Where a robot's wire harness leaves a hollow joint and starts its loop to the next link, it must be held to the casting, so that the swing of up to 260° is taken by the loop alone. A small boss offers a flat face from x = 3.5 to 18, only 4 mm wide on one side of its centre line, with M3 threads 7 mm deep on that line at x = 7.5 and 14; the bundle, about 13 mm thick, runs square to the face with its centre at x = −9.1 and is tied 8.5 mm above it. The place is dry and under a cover, and with two joints per robot the yearly need is 6,000.

The boss is too narrow for screws side by side, so both M3 sit in line along the foot of a small angle. Two of them still keep it from turning as the loop swings.

It is laser-cut from 2 mm DC01, bent once and zinc-plated. The leg's outer face stands at x = −2.5, where a 13 mm bundle rests against it on the wanted line. The foot overhangs the boss there by 6 mm, which is short enough for sheet this thick. At the other end it stops at x = 18, flush with the boss.

The leg is 14 mm high and 14 wide. Notches 2 mm deep and 5 mm high leave a 10 mm neck at 8.5 mm for the cable tie, with a 3 mm head above that keeps the tie from slipping off.

The part in FreeCAD (millimetres):

```python
"""Tail bracket."""

import math
import FreeCAD as App
import Part
from FreeCAD import Vector

CLEARANCE = {3: 3.4, 4: 4.5, 5: 5.5, 6: 6.6, 8: 9}
TAIL_BRACKET_SCREWS = [(7.5, 0), (14, 0)]
SHEET, SHEET_BEND = 2, 2
TIE_NECK = 10
TAIL_LEG = -2.5
TAIL_FOOT = 18
TAIL_HIGH = 14
TAIL_WIDE = 14
TAIL_TIE = 8.5
TIE_NOTCH = 5


def angle(leg, foot, high, wide, screws, m, tie=None):
    """A bent bracket: its foot lies on z = 0 and ends at x = foot, the outside of its leg stands at x = leg. A cable tie goes round the neck or an ear."""
    way = math.copysign(1, foot - leg)
    y = wide / 2
    inside = leg + way * SHEET
    outer = SHEET + SHEET_BEND
    bend = Vector(leg + way * outer, y, outer)
    middle = Vector(-way, 0, -1).normalize()

    a = Vector(bend.x, y, 0)
    b = Vector(foot, y, 0)
    c = Vector(foot, y, SHEET)
    d = Vector(bend.x, y, SHEET)
    e = Vector(inside, y, outer)
    f = Vector(inside, y, high)
    g = Vector(leg, y, high)
    h = Vector(leg, y, outer)
    side = Part.Wire([
        Part.LineSegment(a, b).toShape(),
        Part.LineSegment(b, c).toShape(),
        Part.LineSegment(c, d).toShape(),
        Part.Arc(d, bend + middle * SHEET_BEND, e).toShape(),
        Part.LineSegment(e, f).toShape(),
        Part.LineSegment(f, g).toShape(),
        Part.LineSegment(g, h).toShape(),
        Part.Arc(h, bend + middle * outer, a).toShape(),
    ])
    bracket = Part.Face(side).extrude(Vector(0, -wide, 0))

    cuts = [Part.makeCylinder(CLEARANCE[m] / 2, SHEET, Vector(px, py, 0)) for px, py in screws]
    if tie:
        for middle_y in (-(wide + TIE_NECK) / 2, (wide + TIE_NECK) / 2):
            notch = Part.makeBox(2 * SHEET, wide, TIE_NOTCH,
                                 Vector(leg - SHEET, middle_y - wide / 2, tie - TIE_NOTCH / 2))
            corners = [edge for edge in notch.Edges if edge.BoundBox.XLength > SHEET]
            cuts.append(notch.makeFillet(1, corners))
    for tool in cuts:
        bracket = bracket.cut(tool)
    return bracket.removeSplitter()


TAIL_BRACKET = (TAIL_LEG, TAIL_FOOT, TAIL_HIGH, TAIL_WIDE, TAIL_BRACKET_SCREWS, 3, TAIL_TIE)

result = angle(*TAIL_BRACKET)
Part.show(result)
```
